- Needed: 1,000 a year, to set the play of two small ball bearings from the rear end of a shaft.
- Thread on the shaft: M10 × 0.5.
- Axial room: 2.9 mm, from the module's mounting face inward to the lock washer. Nothing may stand out of that face.
- Housing bore around it: 19 mm. A face socket must reach in.
- Lock washer: ring 12.8 mm across with five tabs, 2 mm wide, hinged at radius 6.5 and raised 45° toward the nut. One tab is later pushed upright and then stands at radius 6.8 to 7.1, 1.65 mm deep.
- Setting: 0.1 N m, about 70 N on the bearings. The nut may back off to the next tab, 18° at most.

Seventy newtons is a light load for an M10 thread, so the shape follows the room and the lock. Free-cutting steel is turned and tapped, slotted, parted off and blackened.

The nut is 2.4 mm thick, which leaves it 0.5 mm below the mounting face. Its 15.5 mm outside leaves 1.75 mm all round in the bore.

The washer's tabs are already raised, and a flat back would crush them. The flat face therefore ends at 12.6 mm, and a 45° cone runs parallel to the tabs about 0.2 mm away.

Four slots, 3 mm wide, serve both the face socket and the 2 mm tab. With five tabs they line up every 18°, as asked. They run through the full thickness, and their bottoms at radius 5.9 leave 0.9 mm outside the thread.

The model, in FreeCAD:

```python
"""Shaft nut. z = 0 is its outer face, 0.5 mm inside the mounting face; +z points inward, to the lock washer."""

from math import radians, tan

import FreeCAD as App
import Part
from FreeCAD import Vector

REAR_BEARING = (10, 19, 12.9)
NUT_D = 15.5
NUT_T = 2.4
NUT_CHAMFER = 0.2
NUT_SLOTS = 4
NUT_SLOT_W = 3
NUT_SLOT_R = 7.4
TAB_RAISE = 45
NUT_FACE_D = 12.6  # beyond this face the nut's back is coned, and clears the raised tabs
NUT_CONE = (NUT_D - NUT_FACE_D) / 2 * tan(radians(TAB_RAISE))
JOURNAL_D = REAR_BEARING[0]


def turned(points):
    """A round piece, from the (radius, z) corners of its half section."""
    corners = [Vector(r, 0, z) for r, z in points]
    section = Part.Face(Part.makePolygon(corners + corners[:1]))
    return section.revolve(Vector(0, 0, 0), Vector(0, 0, 1), 360)


a, b, c = JOURNAL_D / 2, NUT_D / 2, NUT_CHAMFER
nut = turned([
    (a + c, 0),
    (b - c, 0),
    (b, c),
    (b, NUT_T - NUT_CONE),
    (NUT_FACE_D / 2, NUT_T),
    (a + c, NUT_T),
    (a, NUT_T - c),
    (a, c),
])

# round-bottomed slots, open at the rim
w = NUT_SLOT_W / 2
slot_end = Part.Arc(Vector(NUT_SLOT_R, w, 0), Vector(NUT_SLOT_R - w, 0, 0), Vector(NUT_SLOT_R, -w, 0)).toShape()
slot_sides = Part.makePolygon([
    Vector(NUT_SLOT_R, -w, 0),
    Vector(NUT_SLOT_R + 2, -w, 0),
    Vector(NUT_SLOT_R + 2, w, 0),
    Vector(NUT_SLOT_R, w, 0),
])
slot = Part.Face(Part.Wire([slot_end] + slot_sides.Edges)).extrude(Vector(0, 0, NUT_T))
for i in range(NUT_SLOTS):
    nut = nut.cut(slot.rotated(Vector(0, 0, 0), Vector(0, 0, 1), i * 360 / NUT_SLOTS))

result = nut.removeSplitter()
Part.show(result)
```
